A robot's tablet, 460 mm high, 18 mm thick and 2.3 kg, hangs in a tilting cradle with two of these sides, 47 mm apart inside. Twenty a year.

Origin: tilt axis; u toward the screen, v up along the tablet.

- Drive: a horn 28 mm across, eight M2.5 threads on a 22 mm circle, boss 10.9 mm.
- Opposite the horn, for the second side: an idler disc of the same width and threads, whose 11 mm bearing stands 2 mm out of its face.
- Tablet: back at u 49, lower edge at v -197. It rests on its rim, 15 mm in front of its back. The picture starts 25 mm above the lower edge.
- Spring post with M5 threads at (13, 136), 43 N for the pair.
- A 5 mm cross bar enters from behind at v 84 to 89, as far as u 19.
- Webcam hinge, M3, at (42, 268).
- A stop buffer on an M6 bolt at (41, -7).
- Below v -62, the column's bolt ends stand in the way up to u 7.
- With the tablet upright, a dial lies at v -216.

The side is long, flat and needed in pairs, so it is laser cut from 3 mm acrylic in one piece, 485 mm from heel to top.

Two lobes of 26 mm radius surround the horn and the spring post, with a strut between them, because the spring's pull and the drive's torque meet there. Windows lighten the rest. The lower spine runs at u 35 to 49, well in front of the column's bolts. At its foot, a hook leaves 0.5 mm beside the tablet and covers 10 mm of its front, short of the picture. The heel passes 6 mm above the dial.

The tablet's 22.6 N acts 22 mm from the spine's middle. On two sections of 14 x 3 mm that is 22.6 x 22 / (2 x 98), or 2.5 MPa, and with the direct pull about 3 MPa. A slot 5.6 mm high, open at the back, takes the cross bar. Further holes take M6 spacers and M3 braces that tie the pair.

CAD program (build123d, mm):

```python
"""Cheek."""

from math import cos, radians, sin
from build123d import *

SHEET = 3  # black acrylic, continuous cast: its thickness holds within 5 %
PLAY = 0.15  # all round the idler's bearing in its hole; twice this above and below the cross bar
M25_CLEAR, M3_CLEAR, M5_CLEAR, M6_CLEAR = 2.8, 3.4, 5.3, 6.5
HORN_CIRCLE = 22
HORN_SCREWS = 8
BEARING_D = 11
HEAD_FRONT = 47
TILT_X = 22
TABLET_THICK = 18
TABLET_BACK, TABLET_FLOOR, HOOK_PLAY = 49, -197, 0.5
HOOK_U = TABLET_BACK + TABLET_THICK + HOOK_PLAY
HOOK_WIDE, HOOK_TIP, HOOK_HEEL = 7, -187, -210
LOWER_SPINE, UPPER_SPINE, SPINE_TOP, LOBE_R = 35, 26, 275, 26
ARM, ARM_ANGLE, STRUT_IN, STRUT_OUT, RIB_WIDE, ARC_R, WINDOW_FLOOR = 137, 5.5, 13, 20, 4, 50, 6
POST_U, POST_V = ARM * sin(radians(ARM_ANGLE)), ARM * cos(radians(ARM_ANGLE))
BAR_SHEET = 5
BAR_V, RUNG_WIDE, LAP_U = 84, 17, 19
HOOK_ROUND = 0.8
CRADLE_BOLT_U, CRADLE_BOLT_V, BOSS_R = 34, (229, 259), 11
STOP_LEAN = 48
STOP_U = 41
BUFFER_D = 15
STOP_V = (STOP_U * cos(radians(STOP_LEAN)) - (HEAD_FRONT - TILT_X) - BUFFER_D / 2) / sin(radians(STOP_LEAN))
CRADLE_BOLTS = [(CRADLE_BOLT_U, v) for v in CRADLE_BOLT_V] + [(STOP_U, STOP_V)]
BRACE, BRACE_U = 10, (LOWER_SPINE + TABLET_BACK) / 2
BRACE_V = (BAR_V - BRACE / 2, -122)  # one carries the cross bar; the other ties the lower spines, a finger's width from the column
NOD_U = 42
NOD_V = 268


def span(x0, x1, y0, y1):
    """A rectangle between its edges."""
    return Face(Wire.make_polygon([(x0, y0), (x1, y0), (x1, y1), (x0, y1)]))


def rounded_outline(corners):
    """A face through corners (x, y) or (x, y, radius), given anticlockwise."""
    with BuildSketch(mode=Mode.PRIVATE) as outline:
        Polygon(*[c[:2] for c in corners], align=None)
        for x, y, radius in (c for c in corners if len(c) == 3):
            fillet(outline.vertices().sort_by_distance((x, y, 0))[0], radius)
    return outline.sketch


def horn_pattern(start=0):
    return PolarLocations(HORN_CIRCLE / 2, HORN_SCREWS, start)


arm, bar = Rot(0, 0, -ARM_ANGLE), BAR_V + BAR_SHEET / 2
with BuildSketch() as windows:
    add(arm * span(-STRUT_IN, 2 * LOBE_R, 0, ARM))
    add(span(-2 * LOBE_R, LOWER_SPINE, WINDOW_FLOOR, POST_V), mode=Mode.INTERSECT)
    with Locations((0, 0), (POST_U, POST_V)):
        Circle(LOBE_R, mode=Mode.SUBTRACT)
    add(Face(Wire.make_circle(ARC_R + RIB_WIDE / 2), [Wire.make_circle(ARC_R - RIB_WIDE / 2)]), mode=Mode.SUBTRACT)
    add(arm * span(-RIB_WIDE / 2, RIB_WIDE / 2, 0, bar), mode=Mode.SUBTRACT)
    add(span(-2 * LOBE_R, TABLET_BACK, bar - RUNG_WIDE / 2, bar + RUNG_WIDE / 2), mode=Mode.SUBTRACT)
    fillet(windows.vertices(), 1.5)
with BuildPart() as cheek:
    with BuildSketch():
        add(rounded_outline([
            (LOWER_SPINE, HOOK_HEEL, 6), (HOOK_U + HOOK_WIDE, HOOK_HEEL, 4), (HOOK_U + HOOK_WIDE, HOOK_TIP, 3), (HOOK_U, HOOK_TIP, 3),
            (HOOK_U, TABLET_FLOOR, HOOK_ROUND), (TABLET_BACK, TABLET_FLOOR, 3), (TABLET_BACK, SPINE_TOP, 2), (UPPER_SPINE, SPINE_TOP, 2),
            (UPPER_SPINE, POST_V + LOBE_R, 6), (POST_U, POST_V + LOBE_R), (0, 0), (0, -LOBE_R), (LOWER_SPINE, -LOBE_R, 3)]))
        with Locations((0, 0), (POST_U, POST_V)):
            Circle(LOBE_R)
        add(arm * span(-STRUT_OUT, STRUT_OUT, 0, ARM))
        with Locations((CRADLE_BOLT_U, CRADLE_BOLT_V[1])):
            add(Face(Wire.make_circle(BOSS_R)) & span(-BOSS_R - 1, 0, -BOSS_R - 1, BOSS_R + 1))
        add(windows.sketch, mode=Mode.SUBTRACT)
        add(span(-LOBE_R, LAP_U, BAR_V - 2 * PLAY, BAR_V + BAR_SHEET + 2 * PLAY), mode=Mode.SUBTRACT)
    extrude(amount=SHEET)
    Hole(BEARING_D / 2 + PLAY)
    with horn_pattern(-ARM_ANGLE):
        Hole(M25_CLEAR / 2)
    with Locations((POST_U, POST_V)):
        Hole(M5_CLEAR / 2)
    with Locations(*CRADLE_BOLTS):
        Hole(M6_CLEAR / 2)
    with Locations((NOD_U, NOD_V), *[(BRACE_U, v) for v in BRACE_V]):
        Hole(M3_CLEAR / 2)

result = cheek.part
```
